A finger-operated slide in a dispenser's lid couples the piston rod, so that the cartridge changes without tools. Heights are from the lid's underside, distances from the rod's axis.

- Channel: 20.6 mm wide, floor at 2.2 mm, open at both ends of the 59 mm lid. The lid's dome falls from 8.8 to 4.5 mm at the edge.
- Bridge over the middle: 25 mm across, underside at 6.6 mm.
- Floor track on one side: 4.6 mm wide, 16.4 to 25 mm out, with 1 mm deep recesses at its ends and a ridge 0.35 mm below the floor between them.
- Rod: 4.5 mm neck up to 5.25 mm high, then an 8.5 mm button.
- Shut, it lifts the rod without rattle, with up to 30 N; 6 mm further the button passes.
- It goes in from one end of the finished lid and must not fall out.
- 15,000 a year.

The slide must hold the rod, release it after 6 mm and stay in the lid. PC is stiff enough for the pull and springy enough for a catch, so one moulding does it.

A keyhole does the coupling. Its 9 mm end passes the button, and its 4.8 mm slot takes the neck. The plate's top is at 5.4 mm and the button's underside at 5.25 mm, so the plate is sprung by 0.15 mm and doesn't rattle. The jaws round the neck end 0.4 mm above the floor, so they can give. A ramp leads the plate under the button.

One end is a tongue, 1.5 mm thick at its root, with a bump 0.9 mm deep that drops into the track's recesses. The tongue bends 0.9 mm as the slide goes in and 0.55 mm in use. Its pad is sunk to pass under the bridge; the other pad stands 0.6 mm proud and stops against it.

The part in CadQuery (millimetres):

```python
"""Lock slide."""

from math import radians, sqrt, tan
import cadquery as cq

DRAFT = 0.8
SLOPE = tan(radians(DRAFT))
PLAY = 0.3
FIT = 0.1
BUTTON_D = 8.5
ROD_NECK_D = 4.5
LID_D = 59
LID_EDGE = 4.5
LID_H = 8.8
DOME_R = ((LID_D / 2) ** 2 + (LID_H - LID_EDGE) ** 2) / (2 * (LID_H - LID_EDGE))
CHANNEL_W, CHANNEL_FLOOR, BRIDGE_D, BRIDGE_Z = 20.6, 2.2, 25, 6.6
LOCK_TRAVEL, SLIDE_WALL, SLIDE_TOP, PAD_RIBS = 6, 1.5, 5.4, 7
PAD_PROUD, PAD_SUNK, PAD_SINK = 0.6, 0.2, 0.09  # one pad stands proud; the other sinks inward, and passes under the bridge
BUMP_X = 22.4
BUMP_L = 2.2
BUMP_W = 4
BUMP_DEPTH = 0.9
TONGUE_ROOT = 9
RAMP_H = 0.7


def dome(r, below=0, sink=0):
    """The point of the lid's dome at radius r, or of a face under it that sinks further toward the middle."""
    return r, LID_H - DOME_R + sqrt(DOME_R**2 - r**2) - below - sink * (LID_D / 2 - r)


def domed(r0, r1, floor, below, sink=0, grooves=0):
    """Half a ring (x < 0) from r0 to r1 with drafted sides, its top following the lid's dome; grooves is the depth of its grip grooves."""
    inner, middle, outer = (dome(r, below, sink) for r in (r0, (r0 + r1) / 2, r1))
    lean = SLOPE * (inner[1] - floor)
    section = (
        cq.Sketch()
        .arc(inner, middle, outer)
        .segment(outer, (r1 + lean, floor))
        .segment((r1 + lean, floor), (r0 - lean, floor))
        .segment((r0 - lean, floor), inner)
        .assemble()
    )
    for k in range(PAD_RIBS if grooves else 0):
        x, z = dome(LID_D / 2 - 2.3 - 1.3 * k, below + grooves, sink)
        section = section.polygon(
            [(x - 0.1, z), (x + 0.1, z), (x + 0.55, z + 1.1), (x - 0.55, z + 1.1), (x - 0.1, z)], mode="s"
        )
    return cq.Workplane("YZ").placeSketch(section).revolve(180, (0, 0, 0), (0, 1, 0))


r, bridge, width, under, rail = LID_D / 2, BRIDGE_D / 2, CHANNEL_W - PLAY, SLIDE_TOP - SLIDE_WALL, BRIDGE_Z - 0.15

pad = domed(bridge + 0.1, r + 0.5, CHANNEL_FLOOR, -PAD_PROUD, grooves=0.6)

tongue = (
    domed(bridge, r - 0.2, CHANNEL_FLOOR, PAD_SUNK, PAD_SINK, grooves=0.4)
    .rotate((0, 0, 0), (0, 0, 1), 180)
    .cut(cq.Workplane("XY").center(LOCK_TRAVEL, 0).circle(bridge).extrude(LID_H, both=True))
)

hollow = (
    domed(bridge + SLIDE_WALL, r - 1.1, 0, SLIDE_WALL - 0.3)
    .union(cq.Workplane("XY").circle(bridge + 3).extrude(under))
    .intersect(cq.Workplane("XY").rect(2 * LID_D, width - 2 * SLIDE_WALL).extrude(LID_H, taper=DRAFT))
)

# frees the tongue
clearance = (
    domed(1, r - 1.6, 0, PAD_SUNK + SLIDE_WALL, PAD_SINK)
    .rotate((0, 0, 0), (0, 0, 1), 180)
    .union(cq.Workplane("XY").circle(r + 1).extrude(CHANNEL_FLOOR + FIT))
    .intersect(
        cq.Workplane("XY", origin=(TONGUE_ROOT, 0, 0)).box(LID_D, LID_D + 2, under, centered=(False, True, False))
    )
)

# two rails run under the bridge
rails = (
    cq.Workplane("XZ")
    .workplane(offset=width / 2 - SLIDE_WALL)
    .polyline([(-bridge, under), (TONGUE_ROOT, under), (TONGUE_ROOT, SLIDE_TOP), (TONGUE_ROOT - 1.5, rail), (-bridge, rail)])
    .close()
    .extrude(SLIDE_WALL)
    .mirror("XZ", union=True)
)

# jaws round the rod's neck, clear of the floor
jaws = (
    cq.Workplane("XY", origin=(LOCK_TRAVEL / 2, 0, CHANNEL_FLOOR + 0.4))
    .slot2D(LOCK_TRAVEL + ROD_NECK_D + 3.3, ROD_NECK_D + 3.3)
    .extrude(under - CHANNEL_FLOOR, taper=-DRAFT)
)

keyhole = (
    cq.Workplane("XY")
    .center(LOCK_TRAVEL / 2, 0)
    .slot2D(LOCK_TRAVEL + ROD_NECK_D + 0.3, ROD_NECK_D + 0.3)
    .extrude(LID_H)
    .union(cq.Workplane("XY").center(LOCK_TRAVEL, 0).circle(BUTTON_D / 2 + 0.25).extrude(LID_H))
)

# ramp under the rod's button
ramp = cq.Workplane(
    obj=cq.Solid.makeCone(
        BUTTON_D / 2 + 0.25, BUTTON_D / 2 + 1.75, RAMP_H, pnt=cq.Vector(LOCK_TRAVEL, 0, SLIDE_TOP - RAMP_H)
    )
)

# the bump, with a ramp for going in
bump = (
    cq.Workplane("XZ", origin=(BUMP_X, 0, CHANNEL_FLOOR))
    .polyline([(0, -BUMP_DEPTH), (BUMP_L - 1, -BUMP_DEPTH), (BUMP_L, 0.1), (BUMP_L, 2.1), (0, 2.1)])
    .close()
    .extrude(BUMP_W / 2, both=True)
)

slide = (
    cq.Workplane("XY", origin=(0, 0, CHANNEL_FLOOR))
    .circle(bridge + LOCK_TRAVEL + 1)
    .extrude(SLIDE_TOP - CHANNEL_FLOOR)
    .union(pad)
    .union(tongue)
    .union(rails)
    .intersect(
        cq.Workplane("XY", origin=(0, 0, CHANNEL_FLOOR)).rect(2 * LID_D, width).extrude(LID_H, taper=DRAFT)
    )
    .cut(hollow)
    .cut(clearance)
    .union(jaws)
    .cut(keyhole)
    .cut(ramp)
    .union(bump)
)

result = slide
```
